Between a slide's bearing block and its gearbox, something has to house the coupling and hold the screw's fixed bearing in place. From the block's face: the bearing's 32 mm outer ring lies 2 mm below it under a 0.5 mm shim, a 25 mm lock nut stands 6 mm proud, and the screw's 12 mm end reaches 27 mm out; the coupling is 40 mm across, with two 17 mm clamp hubs 16 mm apart. The gearbox has an 80 mm square flange, a 70 mm spigot 3 mm high and a 19 mm shaft reaching back 35 mm, and both neighbours use four M6 screws on a 90 mm circle; thrust peaks at 1.9 kN, and the slides take twelve a year.

Adding up the shafts gives the length: 27 + 16 + 35 = 78 mm, with each shaft end flush with its hub. The bracket is an 80 mm square block, milled from 6061.

- **Nose:** a 1.5 mm high ring presses on the shim and so on the bearing. Between its 27 mm bore and 32 mm outside, 1.9 kN makes about 8 MPa.
- **Bores:** the 27 mm hole clears the lock nut by 1 mm all round. Beyond a 7 mm web, a 48 mm room leaves 4 mm round the coupling.
- **Gearbox end:** a 70 mm recess 3.5 mm deep centres the spigot without bottoming.
- **Screws:** four 6.6 mm holes run the whole length, so one set of long M6 screws clamps gearbox and bracket to the block.
- **Windows:** two 16 mm holes in one side let a key reach both clamp screws.

CAD program (FreeCAD, mm):

```python
"""Large motor bracket."""

import math
import FreeCAD as App
import Part
from FreeCAD import Vector

Y = Vector(0, 1, 0)
Z = Vector(0, 0, 1)
ORIGIN = Vector(0, 0, 0)
CLEAR = {3: 3.4, 4: 4.5, 5: 5.5, 6: 6.6, 8: 9, 10: 11, 12: 13.5}
LEAD_IN = 0.5
PILOT_PLAY = 0.04  # off every spigot
SHIM = 0.5  # picked from 0.1 to 1 at assembly
FRAME_80 = dict(side=80, spigot=70, circle=90, screw=6, bracket=78, room=48, window=16, coupling=(40, 50), hub=17, coupling_at=10)
SERVO = dict(spigot=3)
BEARINGS = {"7002": (15, 32, 18), "7201": (12, 32, 20), "708": (8, 22, 14), "6002": (15, 32, 9), "6000": (10, 26, 8), "606": (6, 17, 6)}
BRACKET_NOSE = 2  # with its shim; presses the fixed bearing's outer rings


def polar(r, angle, z=0):
    return Vector(r * math.cos(math.radians(angle)), r * math.sin(math.radians(angle)), z)


def ring_of(d, count, z=0, start=0):
    return [polar(d / 2, start + k * 360 / count, z) for k in range(count)]


def span(size, centre=0):
    return (centre - size / 2, centre + size / 2)


def slab(xs, ys, zs, corner):
    """A block with round upright corners."""
    block = Part.makeBox(xs[1] - xs[0], ys[1] - ys[0], zs[1] - zs[0], Vector(xs[0], ys[0], zs[0]))
    upright = [e for e in block.Edges if e.BoundBox.ZLength > (zs[1] - zs[0]) / 2]
    return block.makeFillet(corner, upright)


def bosses(points, way, d, length):
    return [Part.makeCylinder(d / 2, length, p, way) for p in points]


def holes(body, points, way, d, depth):
    """Holes in a face that looks along way."""
    return body.cut(bosses(points, -way, d, depth))


def funnels(body, points, way, mouth, d):
    return body.cut([Part.makeCone(mouth / 2, d / 2, (mouth - d) / 2, p, -way) for p in points])


def seat(body, point, way, d, depth):
    """An H7 bore with its lead-in."""
    body = holes(body, [point], way, d, depth)
    return funnels(body, [point], way, d + 2 * LEAD_IN, d)


def hub_screws(frame, y, start=0):
    """In line with the clamp screws of a coupling's two hubs."""
    d, length = frame["coupling"]
    return [Vector(0.36 * d, y, start + z) for z in span(length - frame["hub"], length / 2)]


def flange_points(frame, z=0):
    return ring_of(frame["circle"], 4, z, 45)


def bracket_blank(frame, bearing):
    outside = BEARINGS[bearing][1]
    top = Vector(0, 0, frame["bracket"])
    body = slab(span(frame["side"]), span(frame["side"]), (0, frame["bracket"]), 4)
    body = body.fuse(bosses([ORIGIN], -Z, outside - PILOT_PLAY, BRACKET_NOSE - SHIM))
    body = holes(body, [top], Z, outside - 5, frame["bracket"] + BRACKET_NOSE)
    body = holes(body, [top], Z, frame["room"], frame["bracket"] - 7)
    body = seat(body, top, Z, frame["spigot"], SERVO["spigot"] + 0.5)
    return holes(body, hub_screws(frame, frame["side"] / 2, frame["coupling_at"]), Y, frame["window"], frame["side"] / 2)  # for the coupling's key


frame = FRAME_80
bearing = "7002"

bracket = bracket_blank(frame, bearing)
bracket = holes(bracket, flange_points(frame), -Z, CLEAR[frame["screw"]], frame["bracket"])

result = bracket.removeSplitter()
Part.show(result)
```
